A wheeled event robot has two horizontal decks, one above the other. This part holds them apart.

- The lower deck's top face and the upper deck's underside are 165 mm apart.
- Each deck has a 6.6 mm hole on the part's axis. The lower deck is 8 mm thick, the upper 3 mm.
- An M6 x 20 screw comes from below and an M6 x 16 from above.
- The narrowest strip of deck that it stands on is 28 mm wide.
- Load: up to 450 N along the axis, push or pull, if the whole robot hangs on one of them.
- Dry indoor use.
- 150 a year.

The two decks ask for a fixed 165 mm and a thread at each end, so a plain round post does the job. I turn it from 14 mm 6061-T6 bar: face to length, chamfer 0.5 mm, drill and tap.

Fourteen millimetres leaves 4 mm of wall round the M6 thread and sits well inside the 28 mm strip. At the threaded ends the section is about 126 mm², so 450 N gives under 4 MPa; the thread sets the diameter, not the load.

The threads are 15 mm deep, drilled 3 mm deeper for the tap. The lower screw reaches 12 mm in and the upper 13 mm, two diameters of grip in aluminium, and neither bottoms. Both ends are alike, so the post can't be fitted upside down.

The model, in CadQuery:

```python
"""Deck post."""

import cadquery as cq

LEAD = 0.5  # lead-in chamfer
PITCH = {3: 0.5, 4: 0.7, 5: 0.8, 6: 1, 8: 1.25}
TAP_DRILL = {3: 2.5, 4: 3.3, 5: 4.2, 6: 5, 8: 6.8}
BASE_Z = 17
BASE_T = 8
DECK_Z = 190
BASE_TOP = BASE_Z + BASE_T
POST_D, POST_L = 14, DECK_Z - BASE_TOP


def tap_drill_depth(size, depth):
    return depth + 3 * PITCH[size]


def tap(body, face, size, depth):
    """Blind tapped holes, drilled three pitches deeper than the thread."""
    body = body.faces(face).workplane(origin=(0, 0, 0)).hole(size, depth)
    return (
        body.faces(face)
        .workplane(origin=(0, 0, 0))
        .hole(TAP_DRILL[size], tap_drill_depth(size, depth))
    )


POST_THREAD = 15
length = POST_L

post = (
    cq.Workplane("XY")
    .circle(POST_D / 2)
    .extrude(length)
    .faces("|Z")
    .edges()
    .chamfer(LEAD)
)
post = tap(post, "<Z", 6, POST_THREAD)
post = tap(post, ">Z", 6, POST_THREAD)

result = post
```
